Two of these parts hold a compact air cylinder on a flat machine plate, one at each end, which makes 10,000 a year. Take the datum on the plate, under the cylinder's axis and in line with its end face. The cylinder is 40 mm square with its axis 26 mm up, so its underside is 6 mm above the plate; four M6 screws with 10 mm heads enter its end on a 28 mm square about the axis. Two M6 floor bolts, reached from above, stand 7.5 mm inward from the end face, beside the cylinder and 52 mm apart, and the next pair is 57.5 mm further on. A 12 mm rod passes out along the axis. Thrust along the axis is 491 N, with stop blows to 3.5 kN. Width is limited to 75 mm, and the units are often rebolted indoors.

Ten thousand a year suit a progressive die, so the part is one blank of 3.2 mm DC01 steel, pierced, bent, tumbled and nickel plated. The upright is 40 mm wide near its top and widens to 66 mm at the sole, to take in the floor bolts. The sole turns inward with a 2 mm bend radius. All bolt holes are 6.6 mm, and a 17 mm centre hole clears the rod by 2.5 mm all round.

Thrust lifts one end by 491 x 26 / 57.5 = 222 N. At the floor holes the section modulus is 90 mm³ and the lever 9.1 mm, which gives 22 MPa. A 3.5 kN blow gives 160 MPa by the same sum, which leaves out the upright's own bending, so it needs a test. Between two notches a tongue curls up 76 degrees to stiffen the sole, and its tip stops 0.4 mm under the cylinder.

CAD program (CadQuery, mm):

```python
"""Foot."""

import cadquery as cq

AXIS_HEIGHT = 26
BODY_SIDE = 40
SCREW_SQUARE = 28
FOOT_T = 3.2
FOOT_WIDTH = 66
FOOT_BEND_R = 2
FOOT_TAPER_Z = 7
FOOT_CLIP = 3.5
FOOT_CORNER_R = 1.6
FOOT_EDGE_R = 0.3  # punching and tumbling round the outer face's edge
FOOT_CENTRE_HOLE = 17
FOOT_HOLE = 6.6  # M6 clearance, ISO 273 medium
FLOOR_HOLE_X = 7.5
FLOOR_HOLE_SPAN = 52
SOLE_LENGTH = FLOOR_HOLE_X + 5.8
TONGUE_WIDTH = 28
TONGUE_X = 7.6  # here it begins to curl
TONGUE_R = FOOT_T
TONGUE_ANGLE = 76  # its tip lies just under the cylinder
NOTCH_W = 4.6
NOTCH_DEPTH = 5.8


def sole_section(x, width):
    return cq.Workplane("YZ", origin=(x, 0, 0)).moveTo(0, FOOT_T / 2).rect(width, FOOT_T)


heel_top, top = FOOT_BEND_R + FOOT_T, AXIS_HEIGHT + BODY_SIDE / 2
side = [(FOOT_WIDTH / 2, heel_top), (FOOT_WIDTH / 2, FOOT_TAPER_Z), (BODY_SIDE / 2, top - FOOT_CLIP), (BODY_SIDE / 2 - FOOT_CLIP, top)]
notch_span = TONGUE_WIDTH + NOTCH_W

# Upright
upright = (
    cq.Workplane("YZ")
    .polyline(side + [(-y, z) for y, z in reversed(side)])
    .close()
    .extrude(-FOOT_T)
    .edges("|X and (not <Z)")
    .fillet(FOOT_CORNER_R)
    .copyWorkplane(cq.Workplane("YZ", origin=(0, 0, AXIS_HEIGHT)))
    .circle(FOOT_CENTRE_HOLE / 2)
    .cutBlind(-FOOT_T)
    .rarray(SCREW_SQUARE, SCREW_SQUARE, 2, 2)
    .circle(FOOT_HOLE / 2)
    .cutBlind(-FOOT_T)
)

# Heel and sole
heel = sole_section(FOOT_BEND_R, FOOT_WIDTH).revolve(90, (0, heel_top), (1, heel_top))
sole = (
    cq.Workplane("XY")
    .polyline([
        (FOOT_BEND_R, -FOOT_WIDTH / 2),
        (SOLE_LENGTH, -FOOT_WIDTH / 2),
        (SOLE_LENGTH, -notch_span / 2),
        (TONGUE_X, -notch_span / 2),
        (TONGUE_X, notch_span / 2),
        (SOLE_LENGTH, notch_span / 2),
        (SOLE_LENGTH, FOOT_WIDTH / 2),
        (FOOT_BEND_R, FOOT_WIDTH / 2),
    ])
    .close()
    .pushPoints([(FLOOR_HOLE_X, -FLOOR_HOLE_SPAN / 2), (FLOOR_HOLE_X, FLOOR_HOLE_SPAN / 2)])
    .circle(FOOT_HOLE / 2)
    .extrude(FOOT_T)
)

# Tongue, which stiffens the sole
tongue = sole_section(TONGUE_X, notch_span).revolve(
    TONGUE_ANGLE, (0, TONGUE_R + FOOT_T), (-1, TONGUE_R + FOOT_T)
)

# Relief notches, and the corners of the two pads
notches = (
    cq.Workplane("XY")
    .pushPoints([(SOLE_LENGTH, -notch_span / 2), (SOLE_LENGTH, notch_span / 2)])
    .slot2D(2 * NOTCH_DEPTH, NOTCH_W)
    .extrude(TONGUE_R + FOOT_T)
)
foot = upright.union(heel).union(sole).union(tongue).cut(notches)
foot = foot.edges("|Z").edges(">X").fillet(FOOT_CORNER_R)

# Rounded edge along the outside of upright, heel, sole and tongue
back, underside = foot.faces("<X").val(), foot.faces("<Z").val()
bends = [face for face in foot.faces("%CYLINDER").vals()
         if abs(face.Center().y) < FOOT_T and face.BoundingBox().zmin < FOOT_T / 2]
rim = [edge for face in (back, underside, *bends) for edge in face.outerWire().Edges()]
outline = [edge for edge in rim if sum(edge.isSame(other) for other in rim) == 1]
foot = foot.newObject(outline).fillet(FOOT_EDGE_R)

result = foot
```
